Behind a ball launcher, three 12 mm net rods stand in a shallow holder. Design the piece that closes it and supports the free ends of the rod pins.

Measure sideways and up from the middle pin; the holder's open face is the zero plane. The 4 mm pins stand 2.2 mm proud of it, at (0, 0) and (±28, 6). Posts for 4.2 mm tapping screws end on it at (±18.15, 48), (±16, -7) and (±69.5, 24). The holder's outline runs through (±42, -16), (±77, 17) and (±77, 58). Rod axes lie 6.3 mm inside the plane; the outer two lean 37 degrees above horizontal and fold upright.

A 10 N pull at a rod's top, 962 mm from its pin, becomes about 88 N across each pin end, or 140 N outward where the rod leaves the holder. Indoor use, 12,000 a year. The pins must not work out.

Two loads matter: pins pressing sideways, and a rod prising the piece off. I make it a moulded nylon plate, because nylon takes bearing pressure and knocks well.

The plate is 3.4 mm thick and follows the holder's outline. Blind holes of 4.2 mm, 2.45 mm deep, take the pin ends. Bearing pressure is 88 / (4 x 2.2) = 10 MPa, and the closed bottoms keep the pins in.

Against prising, a rim and four crossing ribs, each 2 mm thick, stand 6 mm high on the outside. They stiffen the plate without the sink marks and long cooling of a thick one. The inner side stays flat, so the rods swing along it freely and the mould needs no slide. Six 4.5 mm clearance holes put screws on both sides of every rod, so the outward push is held close to where it acts.

The part in FreeCAD (millimetres):

```python
"""Holder cover. A ribbed plate, screwed down on both sides of each rod. Its blind holes carry the outer ends of the rod pins, and keep them in.
x runs sideways, y outward and z up; the middle pin is at x = 0, z = 186, and the holder's open face at y = 306.3."""

import math
import FreeCAD as App
import Part
from FreeCAD import Vector

THIN = 2.0
DRAFT = 0.6
BIG_CLEAR = 4.5
ROD_Y = 300
ROD_PIVOT = (28, 192)
CENTRE_PIN_Z = 186
ROD_ROOM = 6.3
HOLDER_COVER_T = 3.4
HOLDER_RIB = 6
ROD_PIN_END = ROD_Y + ROD_ROOM + 2.2
HOLDER_COVER_SCREWS = [(18.15, 234), (16, 179), (69.5, 210)]


def polar(centre, radius, angle):
    return centre[0] + radius * math.cos(math.radians(angle)), centre[1] + radius * math.sin(math.radians(angle))


def lean(length, draft=DRAFT):
    return abs(length) * math.tan(math.radians(draft))


def flipped(points):
    return [(-p[0], *p[1:]) for p in points]


def both(points):
    """Points of the right side, followed by their mirror images."""
    return points + flipped(points)[::-1]


def strip(a, b, width):
    """A rib of that width from a to b."""
    angle = math.degrees(math.atan2(b[1] - a[1], b[0] - a[0]))
    return [polar(p, width / 2, angle + turn) for p, turn in ((a, -90), (b, -90), (b, 90), (a, 90))]


def outline(points, level, inset=0.0):
    """A convex wire at y = level through corners (x, z) or (x, z, radius), moved inward by inset.
    The corners run from x towards z."""
    flat = [Vector(p[0], level, p[1]) for p in points]
    corners = []
    for k, p in enumerate(flat):
        come = (p - flat[k - 1]).normalize()
        go = (flat[(k + 1) % len(flat)] - p).normalize()
        turn = come.getAngle(go)
        p = p + Vector(-come.z - go.z, 0, come.x + go.x) * (inset / (1 + come.dot(go)))
        if len(points[k]) > 2:
            radius = points[k][2] - inset
            reach, bulge = radius * math.tan(turn / 2), radius / math.cos(turn / 2) - radius
            corners.append([p - come * reach, p + (go - come).normalize() * bulge, p + go * reach])
        else:
            corners.append([p])
    edges = []
    for corner, following in zip(corners, corners[1:] + corners[:1]):
        if len(corner) == 3:
            edges.append(Part.Arc(*corner).toShape())
        edges.append(Part.LineSegment(corner[-1], following[0]).toShape())
    return Part.Wire(edges)


def pad(points, start, end, inset=0.0):
    """A solid from one level to another; it narrows by the draft on its way."""
    return Part.makeLoft([outline(points, start, inset), outline(points, end, inset + lean(end - start))], True, True)


def hole(centres, d, start, end):
    """Round cutters of diameter d along y."""
    return [Part.makeCylinder(d / 2, end - start, Vector(x, start, z), Vector(0, 1, 0)) for x, z in centres]


HOLDER = both([(42, 170, 8), (77, 203, 6), (77, 244, 14)])
ROD_PINS = both([ROD_PIVOT]) + [(0, CENTRE_PIN_Z)]
HOLDER_BACK = ROD_Y + ROD_ROOM + HOLDER_COVER_T

top = HOLDER_BACK + HOLDER_RIB
cover = pad(HOLDER, ROD_Y + ROD_ROOM, top)
cover = cover.cut(pad(HOLDER, top, HOLDER_BACK, inset=THIN))
for start, end in (((-76, 222), (76, 222)), ((-68, 196), (68, 196)), ((-50, 179), (-50, 243)), ((50, 179), (50, 243))):
    cover = cover.fuse(pad(strip(start, end, THIN), HOLDER_BACK, top)).removeSplitter()
cover = cover.cut(hole(both(HOLDER_COVER_SCREWS), BIG_CLEAR, ROD_Y, HOLDER_BACK))
cover = cover.cut(hole(ROD_PINS, 4.2, ROD_Y, ROD_PIN_END + 0.25))

result = cover.removeSplitter()
Part.show(result)
```
